Pleated cloth covers close the top of a heated printing chamber and fold as the gantry moves. Each cover has one end that stays put. Design the piece that holds this end under the machine's deck.

- Deck: aluminium, 10 thick, with 4.5 mm holes in one line, at 100 and 300 to each side of the middle. Only its top can be reached once the cover is on.
- Cover's end: a flat strip 700 wide and 16 high. Its top edge lies 2 below the deck, its lower edge 18 below. It is held by peel-off tape, so that it can be changed.
- Room behind the line of holes: 5 to the insulation at the rear cover, and 4 at the front cover to a soft silicone sponge seal, 3 thick, that is glued under the deck.

The pull is only that of folding cloth, at up to 300 mm/s. Chamber air reaches 90 °C. Each printer has two covers; with 60 printers that makes 120 pieces a year.

The tape needs a flat, stiff face along the whole cover, and the screws can only come from above. A plain bar with tapped holes meets both needs.

It is sawn to 700 mm from 6061 flat bar, 18 mm high and 8 mm wide. The height reaches from the deck to the cover's lower edge, so the full 16 mm strip is backed. The width leaves 2 mm of metal on each side of an M4 thread, and 1 mm to the insulation at the rear. At the front the bar just touches the seal, which is soft enough to give way.

Four M4 holes at ±100 and ±300 mm are tapped right through. An M4 x 20 screw passes the 10 mm deck and grips 10 mm of thread. The ends overhang the last screws by only 50 mm, so they can't droop and open a gap.

Deck and bar are both aluminium and expand alike. The bar stays uncoated.

The model, in FreeCAD:

```python
"""Bellows bar."""

import FreeCAD as App
import Part
from FreeCAD import Vector

LINER_TOP = 600
BELLOWS_Z = (582, 598)
BELLOWS_HALF = 350
BELLOWS_BAR_W = 8
BELLOWS_BAR_X = (-300, -100, 100, 300)


def make_bellows_bar():
    high = LINER_TOP - BELLOWS_Z[0]
    bar = Part.makeBox(2 * BELLOWS_HALF, BELLOWS_BAR_W, high, Vector(-BELLOWS_HALF, -BELLOWS_BAR_W / 2, -high))
    holes = [Part.makeCylinder(4 / 2, high + 2, Vector(x, 0, -high - 1)) for x in BELLOWS_BAR_X]
    return bar.cut(holes)


result = make_bellows_bar()
Part.show(result)
```
